The top shell of a catheter robot's head, 10 a year. Blood and saline drip on it, staff wipe it with disinfectant, and a 150 N push on the head may land on its edge.

Datum: middle of the wire drive, on the chassis plate's top. The lower shell's rim lies at z 1.5. Its corners, with radii, are (-215, -100) R85, (87, -100) R110, (157, -30) R45, (157, 180) R80, (80, 370) R50, (-45, 370) R45 and (-215, 176) R70.

Pillars with M4 threads end at z 35.5, at (-97, 206), (-44, 198), (8, -80), (-100, 31), (137, 142), (60, 340), (88, 0) and (116, -7). Two drives stand up through frames that are pushed in from below. The frames measure 121 x 126 mm, with 0.6 mm beads on the 126 mm sides. One is centred at the datum, the other at (54, 189), turned by -70°. Small housings are screwed on from underneath with 2.9 mm tapping screws, at (-122, -5), (-78, -54), (-108, 63), (-78, 63), (-39.2, 298.8), (-19.7, 245.2) and (27.3, 262.3). A bracket stands on the shell over the last two pillars, and its motor's leads come down through the shell at (108, 8).

A shell of 372 x 470 mm is too large to print cheaply and too few for an injection mould. Vacuum-formed ABS needs only a simple tool, comes out closed and white, and stands up to wiping.

The shape follows the process: 3° of draft on the walls and a 12 mm radius round the top edge, so the sheet doesn't thin at a sharp corner. That edge also sheds liquid. The wall is 2.5 mm, and the shell is 36 mm high. It rests on the pillars and stops 0.5 mm above the lower rim, so the pillars carry it and not the seam.

After forming, a router cuts two windows of 122.8 x 127.8 mm. They let the frames' beads through with 0.3 mm to spare. The same set-up cuts 4.5 mm holes over the pillars and for the motor's leads, and 3.4 mm holes for the housings' screws. Whether an unsupported edge takes 150 N is to be tested.

The model, in CadQuery:

```python
"""Head deck. Here z 0 is its own rim, 2 mm above the datum on the chassis plate."""

from math import acos, cos, radians, sin, tan
import cadquery as cq


def polar(r, angle, *z):
    return (r * cos(radians(angle)), r * sin(radians(angle)), *z)


def grid(us, vs):
    return [(u, v) for u in us for v in vs]


def both(size):
    return (-size, size)


def oblong(u0, u1, v0, v1, r=0):
    return [(u0, v0, r), (u1, v0, r), (u1, v1, r), (u0, v1, r)]


def inset(points, by):
    """The corners of a convex anticlockwise outline, moved inward."""
    out = []
    for k, p in enumerate(points):
        at = cq.Vector(*p[:2])
        a = (at - cq.Vector(*points[k - 1][:2])).normalized()
        b = (cq.Vector(*points[(k + 1) % len(points)][:2]) - at).normalized()
        q = at + Z.cross(a + b) * (by / (1 + a.dot(b)))
        out.append((q.x, q.y, max(p[2] - by, 0)))
    return out


Z = cq.Vector(0, 0, 1)
CLEAR = {2: 2.4, 3: 3.4, 4: 4.5, 5: 5.5, 6: 6.6, 8: 9, 12: 13}
HEAD_PLAN = [(-215, -100, 85), (87, -100, 110), (157, -30, 45), (157, 180, 80), (80, 370, 50), (-45, 370, 45), (-215, 176, 70)]
DECK_H = 36
DECK_EDGE = 12
SHELL = 2.5
DECK_PILLARS, BRACKET_PILLARS = [(-97, 206), (-44, 198), (8, -80), (-100, 31), (137, 142), (60, 340)], [(88, 0), (116, -7)]
BALLOON_AT = (54, 189)
BALLOON_ANGLE = -70
WINDOW_HALF = 59
WINDOW_WIDE = 61.5
COAMING_T = 1.5
COAMING_BEAD = 0.6
MODULE_WINDOW = oblong(*both(WINDOW_HALF), *both(WINDOW_WIDE), 2)
TAPPING_CLEAR = 3.4
RAIL_SCREWS, REAR_HOUSING_SCREWS, SIDE_HOUSING_SCREWS = [(-135, -50), (-78, -50), (-78, 0)], [(-122, -5), (-78, -54)], grid((-108, -78), [63])
BRACKET_DUCT = (108, 8)


def corner(before, at, after):
    """Start, middle and end of the arc that rounds the corner at (u, v, radius)."""
    p, r = cq.Vector(*at[:2]), at[2]
    a = (cq.Vector(*before[:2]) - p).normalized()
    b = (cq.Vector(*after[:2]) - p).normalized()
    half = acos(a.dot(b)) / 2
    arc = [p + a * (r / tan(half)), p + (a + b).normalized() * (r / sin(half) - r), p + b * (r / tan(half))]
    return [(q.x, q.y) for q in arc]


def outline(points, z=0):
    """A closed wire at height z through corners (u, v, radius)."""
    turns = [corner(points[k - 1], p, points[(k + 1) % len(points)]) for k, p in enumerate(points)]
    wire = cq.Workplane("XY", origin=(0, 0, z)).moveTo(*turns[-1][-1])
    for start, middle, end in turns:
        wire = wire.lineTo(*start).threePointArc(middle, end)
    return wire.close()


def pillow(points, height, edge, draft=3, wall=0):
    """A drafted body with a round top edge; with wall, the room inside its shell."""
    return (
        outline(inset(points, wall))
        .extrude(height - wall, taper=draft)
        .faces(">Z")
        .edges()
        .fillet(edge - wall)
    )


BALLOON = cq.Plane(origin=(*BALLOON_AT, 0), xDir=polar(1, BALLOON_ANGLE, 0), normal=(0, 0, 1))


def by_balloon(u, v=0):
    return BALLOON.toWorldCoords((u, v, 0)).toTuple()[:2]


def deck_body(wall):
    return pillow(HEAD_PLAN, DECK_H, DECK_EDGE, wall=wall)


def deck_windows():
    """The two drives stand up through these, each inside its frame."""
    window = inset(MODULE_WINDOW, -COAMING_T - COAMING_BEAD - 0.3)
    return [window, [(*by_balloon(u, v), r) for u, v, r in window]]


def housing_screws():
    return [by_balloon(*s) for s in RAIL_SCREWS] + REAR_HOUSING_SCREWS + SIDE_HOUSING_SCREWS


deck = deck_body(0).cut(deck_body(SHELL))
for window in deck_windows():
    deck = deck.cut(outline(window, DECK_H - 4).extrude(4))

result = (
    deck.faces(">Z")
    .workplane(origin=(0, 0, DECK_H))
    .pushPoints(DECK_PILLARS + BRACKET_PILLARS + [BRACKET_DUCT])
    .hole(CLEAR[4], 5)
    .faces(">Z")
    .workplane(origin=(0, 0, DECK_H))
    .pushPoints(housing_screws())
    .hole(TAPPING_CLEAR, 5)
)
```
